- Closes the open front of a compressed air regulator's body; an identical piece closes the back, and the two meet at the centre plane. 100,000 a year.
- Datum: the port axis at the body's centre. "Forward" is toward the viewer.
- Side cheeks: inner faces 45.6 mm apart at 23.5 forward, narrowing to 44.5 at the centre. Each has a window 2 deep × 4.4 high, centred 16.5 forward: 5 below the axis on the right, 5 above it on the left.
- Body height: 26.5 above to 26 below. Its round column has radius 18.9 at the top and 21.3 at the foot, where a rib reaches 7 forward.
- Gauge boss: 20.1 diameter, on the axis. Two bosses for M4 screws end 21.6 forward, at 18 either side and 12.2 up.
- Carries a cemented face plate, 45 wide, from 20.6 below to 22 above, its back 22.7 forward.
- Goes on by hand, without tools; workshop air, 0 to 50 °C.

With 100,000 a year and assembly by hand, this is an ABS moulding that snaps in. It is a channel without side walls, since the cheeks already close the sides. It is 45 mm wide and narrows toward the centre with them.

Two hooks reach into the diagonal windows. Each arm is 0.9 mm thick and 4.35 mm long to its barb, which catches about 0.4 mm of cheek. Bending it that far strains the root by 1.5 × 0.9 × 0.4 / 4.35² = 3%, acceptable for a single fitting in ABS. The hooks taper 4° for the tool's shut-offs.

The back of the face rests on the screw bosses at 21.6 mm. A recess 0.8 mm deep locates the face plate and leaves 1.1 mm of wall. The top flange runs to 0.1 mm from the centre plane, so two covers close the top. The lower one stops at 7.3 mm, clear of the rib. Round cut-outs of 19.1 and 21.5 mm radius clear the column.

The part in build123d (millimetres):

```python
"""Cover."""

from math import radians, tan
from build123d import *

WIDTH, DEPTH, BLOCK = 48, 47, 52
DIE_DRAFT = 1.3
DRAFT = 0.6
SHUT_OFF = 4
TOP = 26.5
BOTTOM = -BLOCK / 2
BOLT_X, BOLT_Z, BOLT_D = 18, 12.2, 4.4  # two holes for M4
HOOK_Y, HOOK_Z, HOOK_W = 16.5, 5, 4
HOOK_T, BARB, CATCH = 0.9, 0.55, -HOOK_Y - 0.75
COVER_W = 45
COVER_BACK = 21.6
PLATE_BACK = 22.7
PLATE_LOW = -20.6
PLATE_HIGH = 22


def lean(height, angle=DRAFT):
    return height * tan(radians(angle))


def profile(points, plane=Plane.XZ):
    """A closed outline; a third number rounds that corner."""
    with BuildSketch(plane) as sketch:
        Polygon(*[p[:2] for p in points], align=None)
        for x, y, radius in (p for p in points if len(p) == 3):
            fillet(sketch.vertices().sort_by_distance((x, y, 0))[0], radius)
    return sketch.sketch


UP = (Align.CENTER, Align.CENTER, Align.MIN)
DOWN = (Align.CENTER, Align.CENTER, Align.MAX)


def at_hooks(outline):
    """The outline at both of the cover's hooks, as wide as they are: they narrow from root to tip."""
    root, tip = HOOK_W / 2 + lean(COVER_BACK + CATCH, SHUT_OFF), HOOK_W / 2 + lean(CATCH, SHUT_OFF)
    with BuildPart() as hook:
        extrude(profile(outline, Plane.XY), root, both=True)
        extrude(profile([(-COVER_BACK, -root), (0, -tip), (0, tip), (-COVER_BACK, root)], Plane.YZ), WIDTH, both=True, mode=Mode.INTERSECT)
    return [Rot(0, turn, 0) * Pos(0, 0, -HOOK_Z) * hook.part for turn in (0, 180)]


def face_holes(plane):
    with BuildSketch(plane) as holes:
        Circle(10.3)
        with Locations((BOLT_X, BOLT_Z), (-BOLT_X, BOLT_Z)):
            Circle(BOLT_D / 2 + 0.1)
    return holes.sketch


face, side, rim, corner = -DEPTH / 2, COVER_W / 2, TOP - 0.15, DEPTH / 2 - COVER_BACK
with BuildPart() as cover:
    channel = [(-0.1, rim - 0.25), (face, rim, corner), (face, PLATE_HIGH + 0.1), (-PLATE_BACK, PLATE_HIGH + 0.1), (-PLATE_BACK, PLATE_LOW - 0.1),
               (face, PLATE_LOW - 0.1), (face, BOTTOM, corner), (-7.3, BOTTOM + 0.2), (-7.3, BOTTOM + 1.4), (-COVER_BACK, BOTTOM + 1.6, 0.6),
               (-COVER_BACK, rim - 1.65, 0.6), (-0.1, rim - 1.35)]
    extrude(profile(channel, Plane.YZ), side, both=True)
    narrow = side - lean(COVER_BACK, DIE_DRAFT)
    plan = [(side, face), (side, -COVER_BACK), (narrow, 0), (-narrow, 0), (-side, -COVER_BACK), (-side, face)]
    extrude(profile(plan, Plane.XY), BLOCK, both=True, mode=Mode.INTERSECT)
    Cylinder(19.1, BLOCK, align=UP, mode=Mode.SUBTRACT)
    Cylinder(21.5, BLOCK, align=DOWN, mode=Mode.SUBTRACT)
    extrude(face_holes(Plane.XZ), DEPTH, mode=Mode.SUBTRACT)
    # Two hooks that catch in the cheeks' windows
    hook = [(side - HOOK_T - 0.4, -COVER_BACK), (side, -COVER_BACK), (side, CATCH), (side + BARB, CATCH), (side + BARB, CATCH + 0.3), (side - 0.3, CATCH + 1.7),
            (side - HOOK_T, CATCH + 1.7), (side - HOOK_T, 0.3 - COVER_BACK, 0.6)]
    add(at_hooks(hook))

result = cover.part
```
